We need the left half of a tractor's gear case, split upright along the tractor; 20 a year.

Datum: the rear axle's centre on the joint face. The other shafts lie 165 ahead and 54 up, 295 ahead and 6 down, and 356 ahead and 121 down. The gears on the four have tip radii of 144, 117, 102.5 and 32.5 mm, and the joint outline must clear them all. In this half the 117 mm gear reaches 94 mm from the joint.

Bearing cups of 125 × 22, 80 × 19 and 72 × 15 mm sit at the first three centres, each behind 1 mm of shims. The outer face lies at 128 mm. An axle housing bolts there with a 5 mm spigot in the 125 bore and six M12 on 196 mm. A brake plate covers the other two bores, on six M10 and two 10 mm dowels; its drawing gives the pattern.

The 80 mm cup pushes with up to 28 kN. Oil must be filled, checked and drained.

This is a deep hollow box with one thick wall, so I cast it in sand in grey iron, which also machines cleanly for bearing seats. The pattern follows the gears: its room has radii of 152, 125, 111 and 50 mm at the joint, at least 8 mm outside the teeth. A draft of 1.5° takes back 2.6 mm by the floor, 100 mm down.

That leaves 28 mm of outer wall, exactly what the largest seat needs: 22 of cup, 1 of shims and 5 of spigot. The 28 kN on the 80 mm cup is 28,000 / (80 × 19) = 18 MPa on the iron. The side walls are 12 mm.

The joint flange, 24 wide and 18 thick, has fourteen 11 mm screw holes and two dowel holes. The dowels bring the bores of both halves back into line each time the case is closed. Three M16 × 1.5 holes in the outer face serve as filler with breather, level and drain.

The part in CadQuery (millimetres):

```python
"""Left case, lying on its joint face: x points to the tractor's rear, y up and z out from the joint. Places given as x and z from the axle are to the rear and up."""

import math
import cadquery as cq

CLEAR = {3: 3.4, 4: 4.5, 5: 5.5, 6: 6.6, 8: 9, 10: 11, 12: 13.5, 14: 15.5, 16: 17.5}  # clearance holes by thread
FIRST, SECOND, FINAL = (2.5, 24, 80, 30), (3, 19, 76, 40), (4, 17, 70, 66)
HEADINGS = (162, 205, 242)  # from the axle to the second shaft, on to the first, and on to the motor; degrees from +x toward +z
TAPER = {"30205": (25, 52, 16.25, 15, 13), "30207": (35, 72, 18.25, 17, 15), "32208": (40, 80, 24.75, 23, 19), "30212": (60, 110, 23.75, 22, 19), "32016": (80, 125, 29, 29, 22)}  # bore, outside, width, cone, cup
CASE_Y, CASE_ROOM, CASE_WALL, CASE_FLANGE, DRAFT = 128, 100, 12, (24, 18), 1.5
CASE_R = (152, 125, 111, 50)  # of its room, round the axle, the two shafts and the motor pinion
DOWEL_D = 10
PLATE_SCREWS = [(-115, 120), (-240, 128), (-358, 48), (-372, -52), (-228, -122), (-172, -62)]
PLATE_DOWELS, PLUGS = [(-180, 128), (-195, -100)], [(-40, 138), (136, -25), (-322, -148)]  # filler with breather, level, drain
HOUSING_CIRCLE = 196


def polar(radius, angle, centre=(0, 0)):
    return centre[0] + radius * math.cos(angle), centre[1] + radius * math.sin(angle)


def circle_of(d, count, start=0, centre=(0, 0)):
    return [polar(d / 2, math.radians(start + 360 * k / count), centre) for k in range(count)]


def shaft_places():
    """Axle, second shaft, first shaft and motor, as x and z from the axle."""
    places = [(0, 0)]
    for (module, pinion, wheel, _), heading in zip((FINAL, SECOND, FIRST), HEADINGS):
        places.append(polar(module * (pinion + wheel) / 2, math.radians(heading), places[-1]))
    return places


SHAFTS = shaft_places()


def case_outline(offset):
    """Round the gears, this far outside the case's room."""
    rounds = [(at, r + offset) for at, r in zip(SHAFTS, CASE_R)]
    normals = [math.atan2(b[1] - a[1], b[0] - a[0]) - math.acos((ra - rb) / math.dist(a, b)) for (a, ra), (b, rb) in zip(rounds, rounds[1:] + rounds[:1])]
    arcs = [[polar(r, a + (b - a) % math.tau * k / 2, at) for k in range(3)] for (at, r), a, b in zip(rounds, normals[-1:] + normals, normals)]
    edges = []
    for arc, after in zip(arcs, arcs[1:] + arcs[:1]):
        edges.append(cq.Edge.makeThreePointArc(*[cq.Vector(*p) for p in arc]))
        edges.append(cq.Edge.makeLine(cq.Vector(*arc[-1]), cq.Vector(*after[0])))
    return cq.Face.makeFromWires(cq.Wire.combine(edges)[0])


def flange_holes():
    """Fourteen screws and two dowels, evenly spaced round the case's joint."""
    line = case_outline(CASE_WALL + CASE_FLANGE[0] / 2 + 1).outerWire()
    points = [line.positionAt(k / 16) for k in range(16)]
    places = [(round(p.x), round(p.y)) for p in points]
    return [p for k, p in enumerate(places) if k % 8], places[::8]


def case_bores():
    return list(zip(SHAFTS, [TAPER[number][1] for number in ("32016", "32208", "30207")]))


def case_side_holes():
    """Tapped holes in the outer face, by thread."""
    return {12: circle_of(HOUSING_CIRCLE, 6, 30), 10: PLATE_SCREWS, 16: PLUGS}


def case_room():
    """The hollow of half the case."""
    room = cq.Workplane(obj=case_outline(0)).extrude(CASE_ROOM, taper=DRAFT)
    return room.faces(">Z").edges().fillet(6)


def case_body():
    """The outside of half the case."""
    body = cq.Workplane(obj=case_outline(CASE_WALL)).extrude(CASE_Y, taper=DRAFT)
    flange = cq.Workplane(obj=case_outline(CASE_WALL + CASE_FLANGE[0])).extrude(CASE_FLANGE[1], taper=DRAFT)
    body = body.union(flange)
    flange_top = body.faces("|Z").faces("<Z[1]").val()
    return body.newObject(flange_top.innerWires()[0].Edges()).fillet(4)


screws, dowels = flange_holes()
case = case_body().cut(case_room())

for d, places in [*[(d, [at]) for at, d in case_bores()], *case_side_holes().items(), (DOWEL_D, PLATE_DOWELS)]:
    holes = cq.Workplane("XY", origin=(0, 0, CASE_Y)).pushPoints(places).circle(d / 2).extrude(-(CASE_Y - CASE_ROOM + 8))
    case = case.cut(holes)

for d, places in ((CLEAR[10], screws), (DOWEL_D, dowels)):
    holes = cq.Workplane("XY").pushPoints(places).circle(d / 2).extrude(CASE_FLANGE[1])
    case = case.cut(holes)

result = case
```
